One layer of a servo motor's rotor core. The core is 36 mm long and has 72 layers.

- Shaft: seat 32.04 mm across, with a keyway 5 mm wide whose floor lies 13.7 mm from the axis. The core is shrunk on.
- Magnets: ten, evenly spaced, each 20 mm wide with a flat back 36.55 mm from the axis. They are glued on and must not slide sideways.
- Stator: its core has a bore of 84 mm and is needed in the same number of layers.
- Peak torque 13.8 N m, speed up to 3,000 rpm.
- The rotor needs at least 11 kg cm² of inertia, of which magnets, shaft and end rings give 4.5.
- 1,440,000 layers a year.

At 1.4 million a year this is a stamping. Its corners reach 39 mm from the axis, inside the stator's 84 mm bore, so it is blanked from the metal that the stator's sheet leaves over, in the same 0.5 mm electrical steel.

Ten flats at 36.5 mm leave 0.05 for glue under each magnet. Between them stand nibs 1.1 high, with 0.2 of play a side, which place the magnets.

The bore is 32, so the core sits 0.04 tight. A tab 4.85 wide reaches into the keyway, lines the layers up and backs up the fit. If the fit slipped, 13.8 N m at 15 mm radius would put 920 N on 72 tabs, 13 N each.

I cut no lightening holes. The solid core gives 0.97 kg x (37.1² + 16²)/2 mm² = 7.9 kg cm², where 6.5 is needed.

The part in FreeCAD (millimetres):

```python
"""Rotor sheet."""

import math
import FreeCAD as App
import Part
from FreeCAD import Vector

SHEET = 0.5
POLES = 10
ROTOR_SEAT = 32
FLAT_X = 36.5
NIB_H = 1.1
KEY_W, KEY_X, KEY_PLAY = 5, 14, 0.15  # each sheet has a tab that lies in the shaft's keyway
MAGNET_W = 20


def turned_by(point, angle):
    """A point of the x-y plane, turned about the axis."""
    c, s = math.cos(math.radians(angle)), math.sin(math.radians(angle))
    return point[0] * c - point[1] * s, point[0] * s + point[1] * c


def repeated(corners, count):
    """The corners of one tooth or pole, repeated all round."""
    return [(*turned_by(c, 360 * k / count), *c[2:]) for k in range(count) for c in corners]


def mirrored(corners):
    """Corners given above the x axis, with their images below it."""
    return [(c[0], -c[1], *c[2:]) for c in reversed(corners)] + list(corners)


def outline(corners):
    """A face through corners (u, v); a third number is that corner's radius."""
    points = [Vector(c[0], c[1], 0) for c in corners]
    bends = []
    for i, (corner, p) in enumerate(zip(corners, points)):
        if len(corner) < 3:
            bends.append((p,))
            continue
        radius = corner[2]
        back = (points[i - 1] - p).normalize()
        ahead = (points[(i + 1) % len(points)] - p).normalize()
        half = back.getAngle(ahead) / 2
        inward = (back + ahead).normalize()
        trim = radius / math.tan(half)
        middle = p + inward * (radius / math.sin(half) - radius)
        bends.append((p + back * trim, middle, p + ahead * trim))
    edges = []
    for i, bend in enumerate(bends):
        edges.append(Part.LineSegment(bends[i - 1][-1], bend[0]).toShape())
        if len(bend) == 3:
            edges.append(Part.Arc(*bend).toShape())
    return Part.Face(Part.Wire(edges))


TAB_HALF = (KEY_W - KEY_PLAY) / 2
ROTOR_OUTLINE = repeated(mirrored([(FLAT_X, MAGNET_W / 2 + 0.2, 0.3), (FLAT_X + NIB_H, MAGNET_W / 2 + 0.2, 0.3)]), POLES)

part = outline(ROTOR_OUTLINE).extrude(Vector(0, 0, SHEET))
part = part.cut(Part.makeCylinder(ROTOR_SEAT / 2, SHEET + 2, Vector(0, 0, -1)))
tab = outline(mirrored([(ROTOR_SEAT / 2 + 1, TAB_HALF), (KEY_X, TAB_HALF, 0.3)])).extrude(Vector(0, 0, SHEET))

result = part.fuse(tab).removeSplitter()
Part.show(result)
```
